Between an 80 mm square servo motor and a reducer's round ring housing sits this housing, which holds two bearings and must be light and, with the motor fitted on liquid sealant, hose-proof. In mm from the motor's face: a 70 pilot and four M5 screws, at the corners on a 90 circle; a shaft clamp sweeping 45.8 across, from 7.5 to 20.5, its screw at 14 and 15.5 off the axis, turned by a 4 mm key from one flat; a 30 × 47 × 7 seal from 22.25; a 30 × 47 × 9 bearing from 31.5, with a 0.5 shim on its motor side, under 386 N either way; the ring housing, 80 outside, at 43, its 69 bore free to 55.75; a 50 × 65 × 7 bearing from 47, free to slide, under 942 N radially. Eight M3 × 50 screws, 7° either side of the corners on a 74.5 circle, end at 79; two 3 mm dowels start at 38, on that circle at the neighbouring flats.

Light and square suggests 6061-T6 bar: sawn, turned from both sides, milled, drilled and anodised. The spigot and both bearing seats are cut in one chucking, so the two bearings line up with the ring housing.

Seal and input bearing have the same outside, so one 47 mm bore takes both, with two circlip grooves that hold the bearing either way. The rear bearing's seat is a plain 65 mm bore inside the spigot. That leaves a 2 mm wall, which the ring housing backs from outside. The O-ring groove sits nearer the flange, where the bore is still 47 and the wall is thick.

The clamp gets a 52 mm room, 3.1 mm clear of its sweep. A 7 mm hole lets the hex key in, and its counterbore takes a plug flush with the flat. Screw heads sit 29 mm down from the motor's face, which puts the 50 mm screws' tips at 79. Toward the ring housing the square runs into the round with a 10 mm radius.

The part in CadQuery (millimetres):

```python
"""Motor adapter."""

import math
import cadquery as cq

FRAME = 80
ADAPTER_LENGTH = 43
BLEND_R = 10
RING_LENGTH = 30
BREAK = 0.3  # on the edges of the spigot, the bores and the holes' mouths
SPIGOT_FIT = 0.015  # js7 in H7, a push fit; the bearings' bores are J7
MOTOR_FIT = 0.01  # G7 round the motor's pilot
CHAMFER = 0.5
BORE_RAMP = (0.35, 1)
GAP = 0.5  # where two pieces must not touch
INPUT_BEARING = (30, 47, 9)  # 6906 of normal clearance, most of which its journal takes up; shimmed tight on both rings, so that it takes the sun's thrust either way
REAR_BEARING = (50, 65, 7)  # 6810, free to slide in its bore, so that it takes no thrust
O_GROOVE_D, O_GROOVE_WIDTH, O_GROOVE_LAND = 67.4, 1.4, 0.8
CIRCLIP_GROOVE_D, CIRCLIP_GROOVE_WIDTH, CIRCLIP_THICK = 49.5, 1.85, 1.75  # DIN 472, 47
SHIM_THICK = 0.5  # each is picked to drive its retaining rings against the far walls of their grooves
RECESS_D, RECESS_DEPTH = 70 + MOTOR_FIT, 4.5
MOUNT_CIRCLE = 90
MOTOR_THREAD_DEPTH = 12
M3_CLEARANCE = 3.3
M5_D, M5_PITCH = 5, 0.8
TAP_RUN_OUT = 3  # pitches, drilled beyond the tap's tip
SCREW_CIRCLE, SCREW_COUNTERBORE = 74.5, 6
SCREW_SPREAD = 7  # degrees to each side of a corner
HOUSING_SCREW_LENGTH, HOUSING_SCREW_GRIP = 50, 6
DOWEL_D, DOWEL_LENGTH = 3, 40
DOWEL_SLIP_D = 3.05  # in ring and adapter, which the spigots centre; the output housing holds the dowels in H7
DOWEL_DEPTH = (DOWEL_LENGTH - RING_LENGTH) / 2 + GAP
REAM_STOCK, REAM_RUN_OUT = 0.2, 0.6
DRILL_POINT = 140
SPIGOT_D = 69
REAR_SPIGOT = 11
CLAMP_ROOM_D = 52
ACCESS_D, PLUG_SEAT_D = 7, 12  # a blade gets under the plug's head
PLUG_HEAD = 1.5
CLAMP_WIDTH = 13
CLAMP_SCREW_OFFSET = 15.5
CLAMP_SCREW_SEAT = 7
RING_AT = ADAPTER_LENGTH
FLANGE_AT = RING_AT + RING_LENGTH
CLAMP_AT = 7.5
INPUT_BEARING_AT = 31.5
ACCESS_AT = CLAMP_AT + CLAMP_WIDTH / 2
LAND_AT = CLAMP_AT + CLAMP_WIDTH
SHIM_AT = INPUT_BEARING_AT - SHIM_THICK
OUTER_CIRCLIP_AT = SHIM_AT - CIRCLIP_THICK
INNER_CIRCLIP_AT = INPUT_BEARING_AT + INPUT_BEARING[2]
CIRCLIP_GROOVES_AT = (OUTER_CIRCLIP_AT, INNER_CIRCLIP_AT + CIRCLIP_THICK - CIRCLIP_GROOVE_WIDTH)
REAR_O_RING_AT = RING_AT + O_GROOVE_LAND + O_GROOVE_WIDTH / 2
ADAPTER_END_AT = RING_AT + REAR_SPIGOT
REAR_BEARING_AT = ADAPTER_END_AT - REAR_BEARING[2]
SCREW_SEAT_AT = FLANGE_AT + HOUSING_SCREW_GRIP - HOUSING_SCREW_LENGTH
CORNER_ANGLES = (45, 135, 225, 315)
SCREW_ANGLES = [corner + side * SCREW_SPREAD for corner in CORNER_ANGLES for side in (-1, 1)]
DOWEL_ANGLES = (0, 180)


def polar(radius, degrees):
    return radius * math.cos(math.radians(degrees)), radius * math.sin(math.radians(degrees))


def point_length(drill_d):
    return drill_d / 2 / math.tan(math.radians(DRILL_POINT / 2))


def contour(datum, *corners):
    """A turned contour as (diameter, z), with z from the station datum.

    A corner is (diameter, station), or (diameter, station, chamfer); a chamfer may be (radial, axial).
    The first and the last point say only where the end faces run.
    """
    points = []
    for before, (d, z, *cut), after in zip(corners, corners[1:], corners[2:]):
        if not cut:
            points.append((d, z - datum))
            continue
        radial, axial = cut[0] if isinstance(cut[0], tuple) else cut * 2
        for other_d, other_z, *_ in (before, after):
            if other_z == z:
                points.append((d + math.copysign(2 * radial, other_d - d), z - datum))
            else:
                points.append((d, z - datum + math.copysign(axial, other_z - z)))
    return points


def half_section(outside, bore=None):
    """The sketch between two contours, to revolve about Z; without a bore it reaches the axis."""
    bore = bore or [(0, outside[0][1]), (0, outside[-1][1])]
    return cq.Workplane("XZ").polyline([(d / 2, z) for d, z in outside + bore[::-1]]).close()


def band(bore, outside, start, width):
    """The section of a groove or a flat ring."""
    return half_section([(outside, start), (outside, start + width)], [(bore, start), (bore, start + width)])


def blind_hole(d, depth, drill_d, drill_depth, mouth_d):
    """A tapped or reamed hole down from z = 0, with its countersunk mouth and the drill's run-out."""
    floor = -drill_depth - point_length(drill_d)
    wall = [(drill_d, -drill_depth), (drill_d, -depth), (d, -depth), (d, (d - mouth_d) / 2), (mouth_d, 0)]
    return half_section(wall, [(0, floor), (0, 0)]).revolve()


def dowel_hole(d):
    return blind_hole(d, DOWEL_DEPTH, DOWEL_D - REAM_STOCK, DOWEL_DEPTH + REAM_RUN_OUT, DOWEL_D + 2 * BREAK)


def tapped_hole(d, pitch, depth):
    return blind_hole(d, depth, d - pitch, depth + TAP_RUN_OUT * pitch, d + BREAK)


BLEND_INSET = FRAME / 2 - BLEND_R
BLEND_END = math.sqrt((FRAME / 2) ** 2 - BLEND_INSET**2)
ADAPTER_SPIGOT = contour(0, (FRAME, RING_AT), (SPIGOT_D - SPIGOT_FIT, RING_AT), (SPIGOT_D - SPIGOT_FIT, ADAPTER_END_AT, BREAK), (0, ADAPTER_END_AT))
ADAPTER_BORE = contour(
    0,
    (FRAME, 0),
    (RECESS_D, 0, CHAMFER),
    (RECESS_D, RECESS_DEPTH),
    (CLAMP_ROOM_D, RECESS_DEPTH, CHAMFER),
    (CLAMP_ROOM_D, LAND_AT + GAP),
    (INPUT_BEARING[1], LAND_AT + GAP, BORE_RAMP),
    (INPUT_BEARING[1], REAR_BEARING_AT - GAP, BREAK),
    (REAR_BEARING[1], REAR_BEARING_AT - GAP),
    (REAR_BEARING[1], ADAPTER_END_AT, BREAK),
    (FRAME, ADAPTER_END_AT),
)


def blend_path(across):
    """Station and slope of the centre of a ball that rolls inside a flat and touches the ring housing's rim."""
    from_axis = math.hypot(BLEND_INSET, across)
    reach = FRAME / 2 - from_axis
    drop = math.sqrt(BLEND_R**2 - reach**2)
    slope = reach * across / from_axis / drop if across else math.sqrt(BLEND_R / BLEND_INSET)
    return ADAPTER_LENGTH - drop, slope


def blend_cove():
    """What the blend takes from half a flat: from a point at its middle to a full quarter round at the corner."""
    sections = []
    for across in (BLEND_END * k / 8 for k in range(9)):
        station, slope = blend_path(across)
        sections.append(
            cq.Workplane(cq.Plane((BLEND_INSET, across, station), xDir=(1, 0, 0), normal=(0, -1, slope)))
            .moveTo(0, BLEND_R)
            .threePointArc(polar(BLEND_R, 45), (BLEND_R, 0))
            .lineTo(BLEND_R + 1, 0)
            .lineTo(BLEND_R + 1, BLEND_R + 1)
            .lineTo(0, BLEND_R + 1)
            .close()
        )
    cove = cq.Workplane(obj=cq.Solid.makeLoft([section.val() for section in sections]))
    return cove.union(sections[-1].extrude(-(FRAME / 2 - BLEND_END + 1)))


cove, motor_thread, dowel_seat = blend_cove(), tapped_hole(M5_D, M5_PITCH, MOTOR_THREAD_DEPTH), dowel_hole(DOWEL_SLIP_D)
adapter = cq.Workplane("XY").box(FRAME, FRAME, ADAPTER_LENGTH, centered=(True, True, False))
for half in (cove, cove.mirror("XZ")):
    for flat in range(4):
        adapter = adapter.cut(half.rotate((0, 0, 0), (0, 0, 1), 90 * flat))

# Spigot with its O-ring groove
adapter = adapter.union(half_section(ADAPTER_SPIGOT).revolve())
adapter = adapter.cut(band(O_GROOVE_D, SPIGOT_D, REAR_O_RING_AT - O_GROOVE_WIDTH / 2, O_GROOVE_WIDTH).revolve())

# Motor recess, room for the clamp, one bore for seal and input bearing, and the rear bearing's seat
adapter = adapter.cut(half_section(ADAPTER_BORE).revolve())
for station in CIRCLIP_GROOVES_AT:
    adapter = adapter.cut(
        band(2 * INPUT_BEARING[1] - CIRCLIP_GROOVE_D, CIRCLIP_GROOVE_D, station, CIRCLIP_GROOVE_WIDTH).revolve()
    )

# Motor threads, housing screws and dowels
adapter = adapter.cut(
    cq.Workplane("YX")
    .polarArray(MOUNT_CIRCLE / 2, CORNER_ANGLES[0], 360, 4)
    .eachpoint(lambda spot: motor_thread.val().moved(spot), True)
)
adapter = (
    adapter.copyWorkplane(cq.Workplane("YX"))
    .pushPoints([polar(SCREW_CIRCLE / 2, angle) for angle in SCREW_ANGLES])
    .cboreHole(M3_CLEARANCE, SCREW_COUNTERBORE, SCREW_SEAT_AT)
)
adapter = adapter.cut(
    cq.Workplane("XY", origin=(0, 0, RING_AT))
    .polarArray(SCREW_CIRCLE / 2, 0, 360, len(DOWEL_ANGLES))
    .eachpoint(lambda spot: dowel_seat.val().moved(spot), True)
)

# Access to the clamp screw, from the top
adapter = (
    adapter.copyWorkplane(cq.Workplane("ZX", origin=(CLAMP_SCREW_OFFSET, FRAME / 2, ACCESS_AT)))
    .pushPoints([(0, 0)])
    .cboreHole(ACCESS_D, PLUG_SEAT_D, PLUG_HEAD, FRAME / 2 - CLAMP_SCREW_SEAT)
)

result = adapter
```
